- Guides the rack that turns an indexing table, and carries the guide of the table's lock bolt.
- Datum: table axis and base; the rack moves along x.
- Rack: 171 mm long, 64 mm of travel, starting from x −115 to 56. Back at y −98, underside at height 52, top at 77.9. A tongue on top, 15.9 mm wide and 5.5 mm high, is centred on y −78.
- The rack's teeth push it toward −y with 1.3 kN. Rod and tooth forces, 18 mm apart, also twist it with 63 N m.
- Housing: pad facing down at height 92, x ±76, y −94 to −132; front wall at y −140.
- Lock guide: bolts on from below at height 52, with M8 screws at (±35, −107) and 8 mm dowels at (±36, −122). The lock brings 3.5 kN along x. The guide reaches back to y −92, under the rack's edge, and keeps the rack from dropping out.
- Oil stands at height 60; 300 a year.

The rack needs a wall behind it, a roof above it and something to keep it against the wall. One piece gives all three: a block 152 mm long, milled from continuously cast iron bar, which slides well against steel in oil. Roof, groove and dowel holes are cut in one set-up.

The wall at y −98.05 takes the thrust. At least 127 mm of rack stays in the guide, so 1.3 kN presses with a mean of about 0.4 MPa. The twist, though, shifts this thrust 49 mm toward +x. With the table locked, the rack ends only 7 mm beyond that point, so some 20 mm of its length carries the load, with about 5 MPa at the very end. The rack then stands still, and cast iron bears that. The groove in the roof touches the tongue only on the side toward the pinion, with 0.05 mm of play. The other side is relieved by half a millimetre, so the two guides do not fight.

Four M8 screws, sunk from below, hold the slide to the housing. One housing dowel sits in a round hole and the other in a slot, which takes up scatter between the pieces. The holes for the lock guide's dowels are round, since these carry the lock's force.

CAD program (build123d, mm):

```python
"""Rack slide."""

import functools
import math
from build123d import *

LINE_Y = -78
LEAD = 0.5  # lead-in chamfer
PITCH = {3: 0.5, 5: 0.8, 6: 1, 8: 1.25, 12: 1.75}
CLEARANCE = {3: 3.4, 5: 5.5, 6: 6.6, 8: 9}
COUNTERBORE = {5: 9.5, 6: 11, 8: 14}
SLIDE_DOWEL_D = 8
DOWEL_FLOAT, DOWEL_SLIP = 1, 0.02  # a dowel's slot takes up the scatter between two pieces lengthwise, and is a slip fit across
PAD_Z = 92
RACK_BACK = -98
RACK_Z = 52
RACK_TOP = 78
RACK_PLAY = 0.1
TONGUE_W = 16
GROOVE_H = 6
GROOVE_RELIEF = 0.5
SLIDE_L, SLIDE_BACK, SLIDE_FRONT, SLIDE_HOLE_Y, SLIDE_GRIP = 152, -64, -132, -112, 18
SLIDE_SCREW_XS, SLIDE_DOWEL, GUIDE_SCREW = (-67, -50, 50, 67), (36, -122), (35, -107)
DOWN = (Align.CENTER, Align.CENTER, Align.MAX)


def both(x, y):
    return [(-x, y), (x, y)]


SLIDE_SCREWS = [(x, SLIDE_HOLE_Y) for x in SLIDE_SCREW_XS]
SLIDE_DOWELS, GUIDE_SCREWS = both(*SLIDE_DOWEL), both(*GUIDE_SCREW)
SLIDE_DOWEL_HOLE, SLIDE_DOWEL_SLOT = SLIDE_DOWELS


def from_above(points, z):
    return [Location((x, y, z)) for x, y in points]


def from_below(points, z):
    return [Location((x, y, z), (180, 0, 0)) for x, y in points]


def hole(*steps, lead=0.0):
    """Sinks a hole of (diameter, depth) steps, widest first, with a lead-in at its mouth."""
    for d, depth in steps:
        Cylinder(d / 2, depth, align=DOWN, mode=Mode.SUBTRACT)
    if lead:
        Cone(steps[0][0] / 2, steps[0][0] / 2 + lead, lead, align=DOWN, mode=Mode.SUBTRACT)


def tapped(d, depth):
    """Steps of a blind thread: drilled three pitches deeper than it is tapped."""
    return (d, depth), (round(d - PITCH[d], 1), depth + 3 * PITCH[d])


def counterbored(d, through, grip):
    return (COUNTERBORE[d], through - grip), (CLEARANCE[d], through)


def chamfered(points, base=0.0):
    """A closed (r, z) profile, lowered by base; a third number at a corner is its chamfer."""
    out = []
    for before, (r, z, *size), after in zip(points[-1:] + points[:-1], points, points[1:] + points[:1]):
        for other in (before, after) if size else (None,):
            part = size[0] / math.dist(other[:2], (r, z)) if size else 0
            out.append((r + (other[0] - r) * part, z - base + (other[1] - z) * part) if size else (r, z - base))
    return out


def dowel_slot(at, d, z=0.0, toward=(0, 0)):
    """For a dowel of that diameter; it points at what else locates the piece."""
    with BuildSketch(Plane.XY.offset(z)) as slot:
        with Locations(at):
            SlotCenterToCenter(DOWEL_FLOAT, d + DOWEL_SLIP, rotation=math.degrees(math.atan2(at[1] - toward[1], at[0] - toward[0])))
    return slot.sketch


def slot_room(at, d, z, depth, toward=(0, 0)):
    """A dowel's slot with its lead-in, sunk from that height."""
    with BuildPart() as room:
        extrude(dowel_slot(at, d, z, toward), -depth)
        extrude(dowel_slot(at, d + 2 * LEAD, z, toward), -LEAD, taper=45)
    return room.part


SLIDE_DOWEL_DEPTH = 14
SLIDE_WALL_Y, GUIDE_THREAD, SLIDE_HOLE = RACK_BACK - RACK_PLAY / 2, tapped(8, 14.5), counterbored(8, PAD_Z - RACK_Z, SLIDE_GRIP)


@functools.cache
def make_rack_slide():
    """Its origin lies on the table's axis, level with the slide's underside, at height 52."""
    roof, top = RACK_TOP - RACK_Z, PAD_Z - RACK_Z
    near, far = LINE_Y - TONGUE_W / 2 - GROOVE_RELIEF, LINE_Y + TONGUE_W / 2
    with BuildPart() as slide:
        with BuildSketch(Plane.YZ):
            Polygon(*chamfered([(SLIDE_FRONT, 0), (SLIDE_WALL_Y, 0), (SLIDE_WALL_Y, roof), (near, roof, LEAD), (near, roof + GROOVE_H), (far, roof + GROOVE_H),
                                (far, roof, LEAD), (SLIDE_BACK, roof), (SLIDE_BACK, top), (SLIDE_FRONT, top)]), align=None)
        extrude(amount=SLIDE_L / 2, both=True)
        with Locations(*from_below(SLIDE_SCREWS, 0)):
            hole(*SLIDE_HOLE)
        with Locations(*from_below(GUIDE_SCREWS, 0)):
            hole(*GUIDE_THREAD)
        with Locations(*from_below(SLIDE_DOWELS, 0), *from_above([SLIDE_DOWEL_HOLE], top)):
            hole((SLIDE_DOWEL_D, top), lead=LEAD)
        add(slot_room(SLIDE_DOWEL_SLOT, SLIDE_DOWEL_D, top, SLIDE_DOWEL_DEPTH, SLIDE_DOWEL_HOLE), mode=Mode.SUBTRACT)  # for the housing's second dowel
    return slide.part


result = make_rack_slide()
```
